Needed 400 times a year, this lid closes the connector box at the back of a servo motor and comes off for service of the encoder. Seen from the motor's axis, the box's rim is an octagon reaching 84 mm to the sides and below, 87 mm above and 99.75 mm on the diagonals, with four M5 threads on the diagonals of a 182 mm circle; a soft gasket on the rim is squeezed from 3 to 2 mm, where spacers round the screws stop the lid. It meets splashed coolant and knocks from tools, and up to 50 mm is free behind it. The box holds 240 V wiring, so the lid, which is painted black, must be earthed to the box through its screws.

Nothing inside the box touches the lid, so it can be a flat plate with no folds. What it must do is stay straight between screws about 129 mm apart while the gasket pushes back. Stiffness goes with the cube of thickness: sheet half as thick would bow eight times as far midway. I take 5052-H32 sheet, 3.04 mm thick, which resists coolant and bears a knock.

The outline is the rim's own, with 2 mm corners, so no edge stands out to catch. Four 5.5 mm holes give the M5 screws 0.25 mm all round. Paint and gasket would insulate the lid, and a loose wire could then make it live; so both faces are masked 10 mm across round each hole before painting, and the 9.5 mm screw heads and the aluminium spacers bear on bare metal. A laser cuts outline and holes in one go, without a tool to pay for.

The model, in build123d:

```python
"""Rear cover."""

import math
from build123d import *

CLEARANCE = {3: 3.4, 4: 4.5, 5: 5.5, 6: 6.6, 8: 9}
BOX_W = 168
BOX_DIAGONAL = 199.5
BOX_EDGE_R = 2
PAD_HEIGHT = 87
COVER_T = 3.04
COVER_SCREW = 5
COVER_CIRCLE = 182


def polar(radius, angle):
    return radius * math.cos(math.radians(angle)), radius * math.sin(math.radians(angle))


def circle_of(diameter, count, start=0):
    return [polar(diameter / 2, start + 360 * k / count) for k in range(count)]


COVER_SCREWS = circle_of(COVER_CIRCLE, 4, 45)


def mirrored(spots):
    return [(-x, y) for x, y in spots]


def octagon(across, diagonal, top):
    side, reach = across / 2, diagonal / math.sqrt(2)
    right = [(reach - side, -side), (side, side - reach), (side, reach - side), (reach - top, top)]
    return right + mirrored(reversed(right))


def box_outline(top=PAD_HEIGHT, grow=0):
    with BuildSketch() as outline:
        Polygon(*octagon(BOX_W + 2 * grow, BOX_DIAGONAL + 2 * grow, top + grow), align=None)
        fillet(outline.vertices(), BOX_EDGE_R + grow)
    return outline.sketch


outline = box_outline()
with BuildPart() as cover:
    with BuildSketch():
        add(outline)
        with Locations(COVER_SCREWS):
            Circle(CLEARANCE[COVER_SCREW] / 2, mode=Mode.SUBTRACT)
    extrude(amount=COVER_T)

result = cover.part
```
